Between a control cabinet and the desk on top of it there is a low neck, set back from the cabinet. This part is its front and both sides.

- The cabinet's top is at z = 925 mm and the desk's underside at 995 mm. Both are joined to the neck for good.
- The cabinet is 560 mm wide. The neck stands 12 mm inside its front and sides.
- A rear part closes the neck. It fits inside the sides and starts 277 mm behind the cabinet's front.
- Four 22 mm push buttons sit in the front, 127 mm apart and centred, at z = 959 mm. Their contacts reach 50 mm behind the panel.
- Cables pass down through the neck.
- The desk overhangs to the front, and operators lean on it.

The neck is a U-shaped strip of 1.9 mm DC01, 70 mm high and 536 mm wide, welded at its upper and lower edges. Standing on edge and closed by the rear part, it carries the desk without inner posts, so cables and button contacts have the space to themselves.

The four 22.3 mm holes are laser-cut in the flat. Then the corners are rolled to a 27 mm outside radius. The outer holes lie 190.5 mm from the middle, well clear of the bends.

The sides run back to 292 mm and so overlap the rear part by 15 mm, which gives a lap to weld.

CAD program (CadQuery, mm):

```python
"""Front neck."""

import cadquery as cq

SHEET = 1.9
CASE_X = 280
CASE_TOP = 925
NECK_IN, NECK_R, NECK_YS, BUTTON_PITCH, BUTTON_Z, PANEL_HOLE = 12, 27, (292, 388), 127, 959, 22.3
DESK_Z = 995

x, r = CASE_X - NECK_IN, NECK_R - SHEET
depth, height = NECK_YS[0] - NECK_IN, DESK_Z - CASE_TOP

inside = (
    cq.Workplane("XY", origin=(0, NECK_IN + SHEET, CASE_TOP))
    .box(2 * (x - SHEET), depth - SHEET, height, centered=(True, False, False))
    .edges("|Z and <Y")
    .fillet(r)
)

# 22 mm push buttons
buttons = (
    cq.Workplane("XZ", origin=(0, NECK_IN, BUTTON_Z))
    .rarray(BUTTON_PITCH, 1, 4, 1)
    .circle(PANEL_HOLE / 2)
    .extrude(-SHEET)
)

neck = (
    cq.Workplane("XY", origin=(0, NECK_IN, CASE_TOP))
    .box(2 * x, depth, height, centered=(True, False, False))
    .edges("|Z and <Y")
    .fillet(NECK_R)
    .cut(inside)
    .cut(buttons)
)

result = neck
```
